- Carries three charging contacts on the outside of a steel panel and keeps them apart from it and from each other.
- Datum: the block's centre, on the panel's face.
- Panel: opening 120 by 38 mm; M4 screws with nuts at 72 mm to either side.
- Contacts: metal plates 32 wide, 36 high and 5 thick, at -42, 0 and 42 mm.
- Each has an M5 screw 9 mm below centre, which fixes it to the block, and a 10 mm metal sleeve 9 mm above centre. The sleeve must touch the contact directly, with no plastic in the clamped joint.
- 58 V, 20 A. The charging station presses lightly on the contacts.
- Block and contacts together stand out no more than 16 mm.
- Indoors, wiped clean. 100 a year.

It has to insulate, stay in shape under screws and take up little water. Acetal does all three, and as a flat plate with round holes it can be laser-cut from 8 mm sheet without a mould.

At 160 by 50 mm it overlaps the panel's opening by 20 mm at the ends and 6 mm above and below. With the 5 mm contacts it stands out 13 mm.

The upper holes are 10.5 mm, so the sleeves pass freely and the current's joint is metal on metal. If plastic lay in that joint, it would creep and the joint would loosen and heat up. The lower holes are 5.5 mm: those screws only hold the contacts on.

The fixing holes at 72 mm keep an M4 screw's head about 10 mm from the outer contacts. That matches the 10 mm between the contacts themselves.

The part in OpenSCAD (millimetres):

```openscad
// Charge block. .

$fn = 96;

CHARGE_W = 160;
CHARGE_H = 50;
CHARGE_T = 8;
CHARGE_SCREW = 72;
CONTACT_XS = [-42, 0, 42];
CONTACT_SCREW = 9;
TERMINAL_D = 10;
CLEAR_4 = 4.5;
CLEAR_5 = 5.5;

function two(x, y = 0) = [[-x, y], [x, y]];

TERMINAL_SPOTS = [for (x = CONTACT_XS) [x, CONTACT_SCREW]];
CONTACT_SPOTS = [for (x = CONTACT_XS) [x, -CONTACT_SCREW]];

module rounded_rectangle(w, h, r) {
    offset(r = r)
        square([w - 2 * r, h - 2 * r], center = true);
}

// Round holes in the sketch.
module holes(points, d) {
    for (p = points)
        translate(p)
            circle(d = d);
}

linear_extrude(height = CHARGE_T)
    difference() {
        rounded_rectangle(CHARGE_W, CHARGE_H, 6);
        holes(two(CHARGE_SCREW), CLEAR_4);
        holes(CONTACT_SPOTS, CLEAR_5);
        holes(TERMINAL_SPOTS, TERMINAL_D + 0.5);
    }
```
